This housing carries a launcher's barrel, tilts it, and lets 40.6 mm balls in from behind.

Datum: where tilt axis and barrel axis cross.
- Two arms, inner faces 36.5 mm to each side, 14 mm deep, bores 24.25 mm.
- Left arm: a window above the bore, 18.8 mm in radius, stops a 4.2 mm lug at 10° nose down and 40° nose up; the lug points straight up when the barrel is level.
- Left: a dial from 51 to 67 mm out, with two keys, 3.8 mm wide, at 11.4 mm radius and a central 3.5 mm screw.
- Right: a clamp stud presses on the pivot 43 mm out.
- Front: a bearing sleeve's flange, 71 mm across, seats 22 mm ahead. Three 2.2 mm screws from behind, on a 62.6 mm circle, one at the top and the others 120° apart. Its 55.4 mm body reaches back to 3.3 mm ahead; the barrel ends 2.5 mm behind the datum. A 76 mm collar with the spin scale turns with the barrel, from 22.5 mm ahead, and is read at the top.
- Rear: a wire coil, 47.2 mm outside, ends 6 mm behind, held by two M3 cone-point screws.
- Load: 3.6 N m nose down.
- 3,000 a year.

Everything meets at one point, so this is a 72 mm drum, 40 mm long, with a trunnion on each side. PA6-GF30 takes the clamp stud and the stop load. The mould parts through the trunnions, and a side core hollows each to a wall of about 2.5 mm.

The trunnions are 24 mm, with 27 mm shoulders ending 0.2 mm short of the arms. The left one runs on to 62.5 mm, with slots for the dial's keys and a central post for its screw.

The stop lug stands on the left trunnion. 3.6 N m puts 240 N on it at 15 mm radius. About 3 mm above its root, over 13 mm of length, that gives 19 MPa.

Inside, a 2.5 mm shoulder with a 43 mm hole separates the coil's seat from the barrel. The seat is 12 mm deep. Three screw bosses run the length of the drum and also centre the sleeve. The coil's two M3 holes are tapped in a jig.

CAD program (FreeCAD, mm):

```python
"""Head housing. Z points to the rear and Y down."""

import math
import FreeCAD as App
import Part
from FreeCAD import Vector

WALL = 2.5  # with all ribs and bosses inside
DRAFT = 0.6  # on the walls along the pull, but not on the lug, the dial's slots, the ends of trunnions and shoulders, or the 43 and 2.4 mm holes
LEAN = math.tan(math.radians(DRAFT))
PILOT_35 = 2.8
SPINDLE_BORE = 43
ARM_X = 36.5
ARM_BOSS = 14
TRUNNION_D = 24
LUG_T = 4.2
DIAL_W = 16
DIAL_X = ARM_X + ARM_BOSS + 0.5
TRUNNIONS = [(1, ARM_X + ARM_BOSS - 0.5), (-1, DIAL_X + DIAL_W - 4.5)]  # side and end
COIL_D = 45
COIL_WIRE = 2.2
COIL_PITCH = 2.9
HOUSING_GRIPS = (120, 300)
HOUSING_D, HOUSING_FRONT, HOUSING_REAR = 72, 22, 18
SLEEVE_R = 31.3
SLEEVE_ANGLES = (90, 210, 330)
ORIGIN, X, Y, Z = Vector(0, 0, 0), Vector(1, 0, 0), Vector(0, 1, 0), Vector(0, 0, 1)


def polar(r, angle):
    return r * math.cos(math.radians(angle)), r * math.sin(math.radians(angle))


def outline(points, z, inset=0):
    """A wire at z through (x, y) or (x, y, corner radius), counterclockwise, drawn in by the inset."""
    corners = [Vector(p[0], p[1], z) for p in points]
    joints = []
    for i, point in enumerate(points):
        before = (corners[i] - corners[i - 1]).normalize()
        after = (corners[(i + 1) % len(corners)] - corners[i]).normalize()
        n1, n2 = Z.cross(before), Z.cross(after)
        mitre = (n1 + n2) * (1 / (1 + n1.dot(n2)))
        corner = corners[i] + mitre * inset
        if len(point) > 2:
            radius = point[2] - inset
            centre = corner + mitre * radius
            middle = centre + (corner - centre).normalize() * radius
            joints.append((centre - n1 * radius, middle, centre - n2 * radius))
        else:
            joints.append((corner,))
    edges = []
    for i, joint in enumerate(joints):
        edges.append(Part.LineSegment(joints[i - 1][-1], joint[0]).toShape())
        if len(joint) == 3:
            edges.append(Part.Arc(*joint).toShape())
    return Part.Wire(edges)


def slab(x0, x1, y0, y1):
    return [(x0, y0), (x1, y0), (x1, y1), (x0, y1)]


def prism(points, z0, z1, angle=0):
    """The outline drawn from z0 to z1, narrowing by its draft, and turned about Z."""
    body = Part.makeLoft([outline(points, z0), outline(points, z1, abs(z1 - z0) * LEAN)], True, True)
    return body.rotated(ORIGIN, Z, angle)


def boss(d, z0, z1, at=(0, 0), taper=DRAFT):
    """A round boss of diameter d at z0 that narrows toward z1."""
    height = abs(z1 - z0)
    return Part.makeCone(d / 2, d / 2 - height * math.tan(math.radians(taper)), height, Vector(*at, z0), Vector(0, 0, z1 - z0))


def hole(d, z0, z1, at=(0, 0)):
    return Part.makeCylinder(d / 2, z1 - z0, Vector(*at, z0))


def tied(d, x, reach):
    """The outline of a boss that runs square into a wall."""
    return [(x - d / 2, -d / 2, d / 2 - 0.2), (x + reach, -d / 2), (x + reach, d / 2), (x - d / 2, d / 2, d / 2 - 0.2)]


def block(x0, x1, y0, y1, z0, z1):
    return Part.makeBox(x1 - x0, y1 - y0, z1 - z0, Vector(x0, y0, z0))


def round_top(body, z, radius):
    """Rounds the edge that lies at height z."""
    return body.makeFillet(radius, [e for e in body.Edges if abs(e.CenterOfMass.z - z) < 0.001])


def coil_grips(angles, end):
    """(angle, z) of the valley between the coil's first two turns, when its end lies at z = end."""
    return [(angle, end + COIL_WIRE / 2 + COIL_PITCH * (angle / 360 + 0.5)) for angle in angles]


def sleeve_screws(flip=1):
    return [polar(SLEEVE_R, flip * a) for a in SLEEVE_ANGLES]


def trunnion_core(side):
    """What the side core takes out of a trunnion."""
    core = boss(19, 35.4, 90, taper=-DRAFT)
    if side < 0:
        core = core.cut(boss(7, 35, TRUNNIONS[1][1]))
        core = core.fuse(boss(PILOT_35, 36.5, 70, taper=-0.15))
    return core.rotated(ORIGIN, Y, 90 * side)


drilled = True

r, shoulder, dial_end = HOUSING_D / 2, HOUSING_REAR - 12, TRUNNIONS[1][1]

front = boss(HOUSING_D, 0, -HOUSING_FRONT)
rear = round_top(boss(HOUSING_D, 0, HOUSING_REAR), HOUSING_REAR, 4)
shoulders = Part.makeCylinder(27 / 2, 2 * (ARM_X - 0.2), Vector(0.2 - ARM_X, 0, 0), X)
trunnions = Part.makeCylinder(TRUNNION_D / 2, dial_end + TRUNNIONS[0][1], Vector(-dial_end, 0, 0), X)
lug = block(-ARM_X - ARM_BOSS + 1, -28, -18.2, -11, -LUG_T / 2, LUG_T / 2)  # lug between the elevation stops
index = prism([(0, -r - 1.2), (2.5, 1 - r), (-2.5, 1 - r)], 0, 0.5 - HOUSING_FRONT)  # index of the spin scale
housing = front.multiFuse([rear, shoulders, trunnions, lug, index]).removeSplitter()

cavity = round_top(boss(HOUSING_D - 5, -HOUSING_FRONT, HOUSING_REAR - WALL), HOUSING_REAR - WALL, 1.5)
housing = housing.cut(cavity)

inside = [boss(52.6, HOUSING_REAR - 2, shoulder - WALL)]
cuts = [
    boss(COIL_D + COIL_WIRE + 0.5, HOUSING_REAR, shoulder),
    hole(SPINDLE_BORE, shoulder - WALL, shoulder),
]
for angle in SLEEVE_ANGLES:
    inside.append(prism(tied(7.8, SLEEVE_R, 2.9), HOUSING_REAR - 2.4, -HOUSING_FRONT, -angle))
    inside.append(prism(slab(25, 29.5, -2.6, 2.6), HOUSING_REAR - 2.4, shoulder - WALL, -angle))
for angle, z in coil_grips(HOUSING_GRIPS, shoulder):
    inside.append(prism(slab(25, r - 1.6, -3, 3), HOUSING_REAR - 2.4, z - 3, angle))
    if drilled:
        cuts.append(Part.makeCylinder(3 / 2, 15, Vector(*polar(COIL_D / 2, angle), z), Vector(*polar(1, angle), 0)))
for at in sleeve_screws(-1):
    cuts.append(boss(5.2, HOUSING_REAR + 1, 4 - HOUSING_FRONT, at))
    cuts.append(hole(2.4, -HOUSING_FRONT, 4 - HOUSING_FRONT, at))
cuts += [trunnion_core(1), trunnion_core(-1)]
for z0, z1 in ((8, 13), (-13, -8)):
    cuts.append(block(-dial_end - 1, -DIAL_X - 2.5, -2, 2, z0, z1))

housing = housing.multiFuse(inside).removeSplitter()
for tool in cuts:
    housing = housing.cut(tool)

result = housing.removeSplitter()
Part.show(result)
```
